Design the bar from which a 480 V switchgear lineup's main bus is built. Each of three phases has two equal bars, face to face, carrying 4000 A together.

- Datum: lineup's left side (x), bar's mid-height (z); mm.
- Three supports, at x 3 to 25, 562 to 584 and 1121 to 1143, hold each pair in a slot 24.3 wide and 158 high. The bars slide in endwise from the left.
- Joints: four M12 bolts at x c-85 and c-25, z ±40; the mating copper laps from c-115 to c+13. For the three phases c is 152.4, 279.4 and 406.4, repeated 558.8 and 1117.6 further right.
- The phases lie 533.4 apart in height. A 187 kA peak pushes them with 0.866 × 2·10⁻⁷ × 187,000²/0.533 = 11.4 kN/m.
- At most 65 K rise in still indoor air.
- Inside length: x 0 to 1673.
- 1200 a year.

Current, not strength, sets the section. Each bar is 150 x 12 mm ETP copper, so a pair carries 4000/3600 = 1.1 A/mm². Between two bolt holes it is 4000/(2 × 123 × 12) = 1.4 A/mm². The 65 K rise is still to be tested.

- **Stock:** flat bar, sawn to 1595 mm and drilled. It is bought silver plated, which keeps the bolted faces from oxidising.
- **Length:** from x 5, inside the first support, to x 1600, past the last lap.
- **One part for three phases:** every bar has all nine groups of four 13.5 mm holes, though a phase uses only three groups. The spare holes leave the same section as the used ones, and there is just one bar to make and stock.
- **On edge:** the fault force acts up and down, along the 150 mm. The worst place is the last support, beyond which 457 mm stand free: 11.4 × 457²/2 ÷ (2 × 12 × 150²/6) = 13 MPa, which is low for copper.

The part in FreeCAD (millimetres):

```python
"""Main bar. Here x = 0 is the bar's left end, which lies at x 5 in the lineup."""

import FreeCAD as App
import Part
from FreeCAD import Vector

SECTION_W = 558.8
HALF_W = SECTION_W / 2
SECTION_X = [HALF_W + i * SECTION_W for i in range(3)]
CLEAR_12 = 13.5
POLE_PITCH = 127
POLE_X = (-POLE_PITCH, 0, POLE_PITCH)
MAIN_H = 150
MAIN_T = 12
MAIN_X0 = 5
MAIN_X1 = 1600
MAIN_BOLTS = [(x, z) for x in (-85, -25) for z in (-40, 40)]


def holes(d, points):
    """Drills through the bar along y, at points in (x, z)."""
    return [
        Part.makeCylinder(d / 2, MAIN_T + 2, Vector(x, -1, z), Vector(0, 1, 0))
        for x, z in points
    ]


MAIN_JOINTS = [x + pole for x in SECTION_X for pole in POLE_X]

bar = Part.makeBox(MAIN_X1 - MAIN_X0, MAIN_T, MAIN_H, Vector(0, 0, -MAIN_H / 2))
result = bar.cut(holes(CLEAR_12, [(pole + x - MAIN_X0, z) for pole in MAIN_JOINTS for x, z in MAIN_BOLTS]))

Part.show(result)
```
